- Closes the top of a two-blade folding propeller hub and holds the upper ends of the blade pivots.
- Datum: the rotor axis, on the strap's underside; x through both pivots.
- The hub's pillars have M4 threads at x ±18.
- At x ±40 stand the pivots: sleeves 11.96 mm outside, their ends chamfered 0.3 mm, rising 2 mm above the datum, with an M5 screw down through each.
- A spring washer, 20 mm across, presses up round each sleeve with 70 N.
- Each blade pulls outward with 2.3 kN at 4,100 rpm; the strap takes half.
- Turns in spray and dust.
- Needed: 1,800 a year.

Half of each blade's pull, 1.15 kN, arrives at each end, so the strap is a tie between two pivots. It is milled from 6061 flat bar.

Seats 12 mm across and 2 mm deep in the underside take the sleeves, so the pull goes into the strap's metal and not into the M5 screws. The sleeve's chamfer leaves 1.7 mm of that depth to bear, so the bearing pressure is 1,150 / (12 x 1.7) = 56 MPa. The weakest section runs through a seat, with 42 mm² left: 27 MPa.

The strap is 102 x 22 mm with round ends, just wider than the 20 mm washers, and leaves 5 mm of metal outside each seat. It is 4 mm thick in the middle, under the screw heads, and steps down to 2.5 mm round the rim. Clearance holes of 4.5 and 5.5 mm pass the screws.

The model, in OpenSCAD:

```openscad
// Hub strap.

$fn = 96;

CLEAR_4 = 4.5;
CLEAR_5 = 5.5;
HUB_W = 22;
STRAP_T = 4;
STRAP_RIM = 2.5;
STRAP_SCREW = 18;
BLADE_PIVOT = 40;
SLEEVE_SEAT = 12;
SLEEVE_IN_STRAP = 2;

HUB_L = 2 * BLADE_PIVOT + HUB_W;
eps = 0.01;

module slot(length, width, height) {
    linear_extrude(height)
        hull()
            for (s = [1, -1])
                translate([s * (length - width) / 2, 0])
                    circle(d = width);
}

module strap_blank() {
    slot(HUB_L, HUB_W, STRAP_RIM);
    slot(HUB_L - 7, HUB_W - 7, STRAP_T);
}

module through_sheet(thickness, d, x) {
    translate([x, 0, -eps])
        cylinder(d = d, h = thickness + 2 * eps);
}

module hub_strap() {
    difference() {
        strap_blank();
        for (s = [1, -1]) {
            through_sheet(STRAP_T, CLEAR_4, s * STRAP_SCREW);
            through_sheet(STRAP_T, CLEAR_5, s * BLADE_PIVOT);
            translate([s * BLADE_PIVOT, 0, -eps])
                cylinder(d = SLEEVE_SEAT, h = SLEEVE_IN_STRAP + eps);
        }
    }
}

hub_strap();
```
